Two toothed belts in a robot's wrist run between fixed shafts, 160 and 260 mm apart, so their length errors need taking up. A toothed idler presses on each from inside, 80 mm from one shaft.

Design the piece that carries the idler and sets its position:
- It stands on a fixed M6 stud and is clamped by a nut and a 12 mm washer.
- The idler turns on a bearing of 25 × 42 × 13, which begins 6 mm above the clamping face.
- At its slackest setting the idler just meshes with the straight belt; the stud may be placed to suit.
- Take-up: at least 1.5 mm of belt length on either belt.
- The belt pushes back with up to 270 N.
- A fitter sets it from the open side and holds it while tightening the nut.

The space is dry and covered. Need: 3,000 a year.

A slotted bracket would take more room than the bearing's own bore. An eccentric fits inside it: a C45 plug, turned from bar, with its stud hole off centre.

The offset is 7 mm, so half a turn moves the idler 14 mm. The longer belt gains least: 14² / 2 × (1/80 + 1/180) = 1.8 mm. The shorter one gains 2.4 mm. More offset would thin the wall beside the 6.6 mm hole, which is 2.2 mm now.

The foot is 29 mm across and 6 mm high and gives the bearing its shoulder. Above it, 25.01 mm takes the inner ring over its full 13 mm.

The belt tries to turn the plug with 270 N × 7 mm = 1.9 N m. Two 4 mm holes in the top take a pin wrench, which sets the plug and holds it against that torque while the nut is tightened. They lie opposite the stud, clear of the washer.

The model, in CadQuery:

```python
"""Idler eccentric."""

import math
import cadquery as cq

LEAD = 0.5
CLEAR = {3: 3.4, 4: 4.5, 5: 5.5, 6: 6.6, 8: 9, 10: 11, 12: 13.5, 16: 17.5, 24: 26}
DRILL_POINT = 140
IDLER_THROW = 7
IDLER_FOOT = 6
IDLER_BORE, IDLER_WIDTH = 25, 13  # bearing 3905
SEATED = 0.01  # k6 under a bearing

ECCENTRIC_HIGH = IDLER_FOOT + IDLER_WIDTH
PIN_D, PIN_DEPTH = 4, 6
PIN_SPOTS = [(6, -6), (6, 6)]

foot = (
    cq.Workplane("XY")
    .circle((IDLER_BORE + 4) / 2)
    .extrude(IDLER_FOOT)
    .edges("%CIRCLE")
    .chamfer(LEAD)
)
journal = (
    cq.Workplane("XY")
    .circle((IDLER_BORE + SEATED) / 2)
    .extrude(ECCENTRIC_HIGH)
    .faces(">Z")
    .edges()
    .chamfer(LEAD)
)
ECCENTRIC = (
    foot.union(journal)
    .cut(
        cq.Workplane("XY", origin=(-IDLER_THROW, 0, -1))
        .circle(CLEAR[6] / 2)
        .extrude(ECCENTRIC_HIGH + 2)
    )
)

# a pin wrench turns it, and holds it while its nut is tightened
drill_tip = PIN_D / 2 / math.tan(math.radians(DRILL_POINT / 2))
pin_hole = (
    cq.Workplane("XZ")
    .polyline([(0, 1), (PIN_D / 2, 1), (PIN_D / 2, -PIN_DEPTH), (0, -PIN_DEPTH - drill_tip)])
    .close()
    .revolve(360, (0, 0, 0), (0, 1, 0))
)
for x, y in PIN_SPOTS:
    ECCENTRIC = ECCENTRIC.cut(pin_hole.translate((x, y, ECCENTRIC_HIGH)))

result = ECCENTRIC
```
